A pool cleaner's hull is under suction while its pump runs and must drain when lifted. This valve, one in each of 30,000 cleaners a year, covers the drain windows and needs no spring or control.

Datum: the line of its four fixing screws.
- The screws stand at 9 and 45 to each side of the middle, on collars 5.4 across and 1 high. The clamping bosses bear on the collars.
- The seat is flat and upright. Five windows, each 14 wide and 16 high, lie at a pitch of 18, from 8 to 24 below the datum.
- The frame round the valve leaves 58 to each side of the middle and 28.6 below the datum, with lower corners of radius 17.6.
- Suction reaches 0.05 bar. A few millimetres of water above the windows must open it.
- Chlorinated water at up to 35 °C.

A valve that opens under a little water and shuts under suction can be a plain sheet of rubber, hung from its top edge. I cut it from 1 mm EPDM, which stands chlorine. A steel-rule die is enough for a flat outline with four holes.

The sheet is 111 by 33 mm. It laps 12.5 mm past the outer windows and 3.2 mm below them, yet stays 2.5 mm clear of the frame at the sides and 1.4 mm at the bottom. Its lower corners have a radius of 15 mm to follow the frame's.

At 1 mm it is as thick as the collars are high, so the bosses hold it without crushing it. The holes are 5.6 mm, 0.2 mm over the collars, with their centres 5.8 mm below the top edge. Across a 14 mm window the suction bends it with roughly 0.5 × 0.005 × 14² = 0.5 MPa, which the rubber bears.

The part in CadQuery (millimetres):

```python
"""Drain flap. The sheet is centred on the origin, with its top edge toward +y; the line of the screws is at y = 10.7."""

import cadquery as cq

VENT_W = 60.5
VENT_RIBS = 6
VENT_PITCH = 18
FLAP_T = 1
FLAP_HOLE = 5.6
FLAP_EDGE = 5.8
VENT_XS = [(k - (VENT_RIBS - 1) / 2) * VENT_PITCH for k in range(VENT_RIBS)]
VENT_SCREWS = [VENT_XS[k] for k in (0, 2, 3, 5)]
DRAIN_FLAP = (2 * VENT_W - 10, 33, 15)

flap = (
    cq.Workplane("XY")
    .rect(*DRAIN_FLAP[:2])
    .extrude(FLAP_T)
    .edges("|Z")
    .edges("<Y")
    .fillet(DRAIN_FLAP[2])
)
holes = (
    cq.Workplane("XY")
    .pushPoints([(x, DRAIN_FLAP[1] / 2 - FLAP_EDGE) for x in VENT_SCREWS])
    .circle(FLAP_HOLE / 2)
    .extrude(FLAP_T)
)

result = flap.cut(holes)
```
